The lift gearmotor of an AGV stands on the chassis floor, and its pinion tries to pull that floor up. Design the rib that stiffens the floor beside it.

Datum: floor under the vehicle's centre, x forward, y left, z up.

- Base plate: 5 mm steel, top at z = 30, with slots 30.2 mm long at y = −160, 0 and 160, their width cut to suit.
- Side webs: inner faces at y = ±190. The rib is welded to them and to the base.
- Motor bracket: its toe ends at x = −162. The upward pull is 5.8 kN at peak, at x = −205, y = 80. The reducer adds a torque of 165 N m that lifts the toe. A bulkhead at x = −252 shares this load and takes the pinion's rearward push.
- Lift gear: tip radius 70 mm about x = −122, z = 120, turning directly above the rib.

Yearly need: 300.

The torque shifts the pull 165/5.8 = 28 mm toward the rib. About three quarters of it, 4.4 kN, then reaches the rib, 110 mm from one web and 270 mm from the other. That bends it with 4,400 × 0.110 × 0.270/0.380 = 344 N m.

The gear decides the height. At 22 mm, the rib's top front corner stays 2.4 mm from the tooth tips, so strength has to come from thickness. I make it 12 mm thick, in laser-cut S355. Welded to the base, with a 100 mm strip of that plate working as a flange, it sees about 160 MPa. On its own it would see 355 MPa, so the weld to the base matters.

It is 380 mm long and fits between the webs. Centred on x = −153, it leaves 3 mm to the bracket's toe. Three tabs, 30 mm wide and 4 mm deep, hold it in place for welding. It is coated together with the chassis.

CAD program (OpenSCAD, mm):

```openscad
// Cross rib. Takes the lift pinion's thrust from the motor bracket's toe to the webs.
//
// Drawn flat: x here is the vehicle's y, y is its z, and z points forward from the vehicle's x = -153.

$fn = 96;

BASE_Z = 25;
BASE_T = 5;
FLOOR_Z = BASE_Z + BASE_T;
WEB_Y = 194;
WEB_T = 8;
CROSS_RIB_T = 12;
CROSS_RIB_H = 22;
TAB = 30;
BULKHEAD_TABS = [-160, 0, 160];

eps = 0.01;

// Tabs under an upright plate, which stand in the base plate's slots.
module tabs(places) {
    for (x = places)
        translate([x - TAB / 2, FLOOR_Z - (BASE_T - 1)])
            square([TAB, BASE_T - 1 + eps]);
}

module rib() {
    linear_extrude(height = CROSS_RIB_T, center = true)
        union() {
            translate([-(2 * WEB_Y - WEB_T) / 2, FLOOR_Z])
                square([2 * WEB_Y - WEB_T, CROSS_RIB_H]);
            tabs(BULKHEAD_TABS);
        }
}

rib();
```
